- Anchors an armoured cable in the end wall of a plug's hood.
- Datum: the outer face of that wall.
- Hood: two halves that close round the part. The wall is 1.5 mm thick with a 5.6 mm hole; behind it, 4.5 mm of free depth before the cable clamp.
- Cable: interlocked steel conduit, 6.5 mm outside and 4.5 mm bore, ending outside the hood. Only its 3.1 mm inner sheath goes on into the hood.
- Load: a 50 N tug on the conduit, which must not reach the solder joints.
- Workshop air with oil mist and coolant splash; the part stays in view.
- 10,000 a year.

The 50 N tug has to pass from conduit to hood wall. A sleeve crimped on the conduit and a collar behind the wall do that without any screw.

The part is turned from bar in brass C260, a cold-working grade that takes crimping, and nickel plated. The sleeve is 8 mm across and 14 mm long. Its socket, 6.6 mm wide and 11 mm deep, leaves a 0.7 mm wall to crimp. The drill's cone at the bottom leads the sheath into a 3.3 mm hole.

Next comes a waist, 5.5 mm across and 2 mm long, which sits in the wall with 0.5 mm of end play. The collar behind it is 8 mm across and 1.5 mm thick. It bears on about 26 mm² of the wall, so 50 N gives 2 MPa. The waist itself sees 50 / 15.2 = 3.3 MPa. The crimp's hold is to be tested.

The model, in FreeCAD:

```python
"""Plug ferrule."""

from math import radians, tan
import FreeCAD as App
import Part
from FreeCAD import Vector

FERRULE_D = 8
FERRULE_L = 14
SOCKET_D = 6.6
FERRULE_SOCKET = 11
CORE_HOLE_D = 3.3
SOCKET_CONE = SOCKET_D / 2 * tan(radians(20))  # the drill's point leads the cable in
COLLAR_L, WAIST_D, WAIST_L = 1.5, 5.5, 2  # inside the hood
tail = [(WAIST_D, WAIST_L), (FERRULE_D, COLLAR_L)]

sleeve = Part.makeCylinder(FERRULE_D / 2, FERRULE_L)
z = 0
for d, length in tail:
    z -= length
    sleeve = sleeve.fuse(Part.makeCylinder(d / 2, length, Vector(0, 0, z)))
sleeve = sleeve.removeSplitter().Solids[0]

end_edges = [
    e for e in sleeve.Edges
    if min(abs(e.CenterOfMass.z - z), abs(e.CenterOfMass.z - FERRULE_L)) < 1e-4
]
sleeve = sleeve.makeChamfer(0.3, end_edges)

socket_end = FERRULE_L - FERRULE_SOCKET
core_hole = Part.makeCylinder(CORE_HOLE_D / 2, FERRULE_L - z, Vector(0, 0, z))
socket = Part.makeCylinder(SOCKET_D / 2, FERRULE_SOCKET, Vector(0, 0, socket_end))
drill_point = Part.makeCone(
    0, SOCKET_D / 2, SOCKET_CONE, Vector(0, 0, socket_end - SOCKET_CONE)
)

result = sleeve.cut(core_hole).cut(socket).cut(drill_point).removeSplitter()
Part.show(result)
```
